Please design the wheel that turns a toy quadcopter's propeller. Datum: rotor axis, heights from the floor.

- Shaft: 1.1 mm knurl from 23 to 26.2, above a 1.46 mm shoulder at 22.5. The wheel is pushed down over a plain 1.0 mm end.
- Bronze bush, 2.5 mm across, top face at 22.4. With the craft at rest, the wheel carries the rotor's weight on it.
- Pinion: nylon, 10 teeth, module 0.3, 20°, profile shift +0.3, from 22.2 to 25.7, on an axis 5.4 mm away. It comes up from below after the wheel is fitted.
- Propeller hub: 4.7 mm across, underside at 26.6, with moulding gate marks near its edge. It needs a firm stop there.
- Frame walls stand 5.8 mm from the axis.

The ratio is 2.6. Full power is 1.48 N mm at 14,900 rpm, run dry. Needed: 800,000 a year.

A 2.6 ratio from ten teeth makes 26, shifted inward by 0.3 to keep the 5.4 mm centres. The tips are 8.2 mm across, well inside the frame. Tooth force is 1.48 / 3.9 = 0.38 N, so a 1.5 mm face is enough. The teeth are thinned for 0.1 mm of backlash.

Acetal suits both contacts, since it slides dry on nylon and on bronze. It is injection moulded with a ring gate round the bore pin, which fills the teeth evenly.

- **Foot:** a 2.7 mm thrust face that stands 0.2 mm below the teeth, so only it can touch the bush.
- **Boss:** 3.7 mm across and rising to the propeller. It gives the 1.02 mm bore the whole 3.2 mm of knurl to bite on.
- **Top:** a 2.2 mm seat, raised 0.2 mm, which meets the hub inside its gate marks.
- **Teeth:** chamfered at their lower ends, where the pinion arrives.

CAD program (CadQuery, mm):

```python
"""Rotor gear."""

import math
import cadquery as cq

DRAFT = 0.6
SLOPE = math.tan(math.radians(DRAFT))
MODULE = 0.3
GEAR_TEETH = 26
SHIFT = 0.3
BACKLASH = 0.1
BUSH_D = 2.5
BUSH_PROUD = 0.1
END_PLAY = 0.3
GEAR_BORE = 1.02
GEAR_Z, GEAR_W, GEAR_BOSS_D, GEAR_COVE, GEAR_SEAT_D, GATE_RELIEF = 22.7, 1.5, 3.7, 0.5, 2.2, 0.2
TOOTH_LEAD = 0.4
HOUSING_TOP = 22.3
GEAR_FOOT = HOUSING_TOP + BUSH_PROUD + END_PLAY / 3
HUB_BOTTOM = 26.6


def turned(*points):
    """An outline of radii and heights, revolved about Z."""
    return cq.Workplane("XZ").polyline(points).close().revolve(360, (0, 0), (0, 1))


def post(d, root, tip):
    """A boss or a cored hole: d across at the height of its root, drafted toward its tip."""
    return turned((0, root), (d / 2, root), (d / 2 - abs(tip - root) * SLOPE, tip), (0, tip))


def toothed(plane, teeth, shift, backlash=0):
    """Involute spur outline, 20 degrees, with a tooth on +X and rounded roots."""
    pitch = MODULE * teeth / 2
    base, root, tip = pitch * math.cos(math.radians(20)), pitch - (1.25 - shift) * MODULE, pitch + (1 + shift) * MODULE
    middle = (base + tip) / 2
    thickness = MODULE * (math.pi / 2 + 2 * shift * math.tan(math.radians(20))) - backlash
    involute = lambda r: math.tan(a := math.acos(min(base / r, 1))) - a
    half = lambda r: thickness / 2 / pitch + involute(pitch) - involute(r)
    at = lambda r, a: (r * math.cos(a), r * math.sin(a))
    step = 2 * math.pi / teeth
    outline = plane.moveTo(*at(root, -half(base)))
    for a in (k * step for k in range(teeth)):
        outline = (
            outline.lineTo(*at(base, a - half(base)))
            .threePointArc(at(middle, a - half(middle)), at(tip, a - half(tip)))
            .lineTo(*at(tip, a + half(tip)))
            .threePointArc(at(middle, a + half(middle)), at(base, a + half(base)))
            .lineTo(*at(root, a + half(base)))
            .threePointArc(at(root - 0.25 * MODULE, a + step / 2), at(root, a + step - half(base)))
        )
    return outline.close()


def press_bore(d, bottom, top, lead):
    """Grips a shaft, which enters from below."""
    return turned((0, bottom), (d / 2 + lead, bottom), (d / 2, bottom + 0.3), (d / 2, top), (0, top))


def tooth_lead(teeth, shift, end, way):
    """The ring that is taken off the teeth at one end, upper (1) or lower (-1), so that they slide into mesh."""
    root, past = MODULE * (teeth / 2 + shift - 1.25) + 0.1, 1.5
    return turned((root, end), (root + past, end - way * TOOTH_LEAD * past / (2.25 * MODULE - 0.1)), (root + past, end))


def make_rotor_gear():
    r, web, top = GEAR_BOSS_D / 2, GEAR_Z + GEAR_W, HUB_BOTTOM - GATE_RELIEF
    cove = GEAR_COVE * (1 - math.sqrt(0.5))
    boss = (
        cq.Workplane("XZ")
        .moveTo(0, web)
        .lineTo(r + GEAR_COVE, web)
        .threePointArc((r + cove, web + cove), (r, web + GEAR_COVE))
        .lineTo(r - 0.03, top)
        .lineTo(0, top)
        .close()
        .revolve(360, (0, 0), (0, 1))
    )
    return (
        toothed(cq.Workplane("XY", origin=(0, 0, GEAR_Z)), GEAR_TEETH, -SHIFT, BACKLASH)
        .extrude(GEAR_W)
        .rotate((0, 0, 0), (0, 0, 1), 180 / GEAR_TEETH)
        .cut(tooth_lead(GEAR_TEETH, -SHIFT, GEAR_Z, -1))
        .union(boss)
        .union(post(GEAR_SEAT_D, top, HUB_BOTTOM))  # the propeller's seat, clear of its gates
        .union(post(BUSH_D + 0.2, GEAR_Z, GEAR_FOOT))  # thrust face
        .cut(press_bore(GEAR_BORE, GEAR_FOOT, HUB_BOTTOM, 0.08))
    )


result = make_rotor_gear()
```
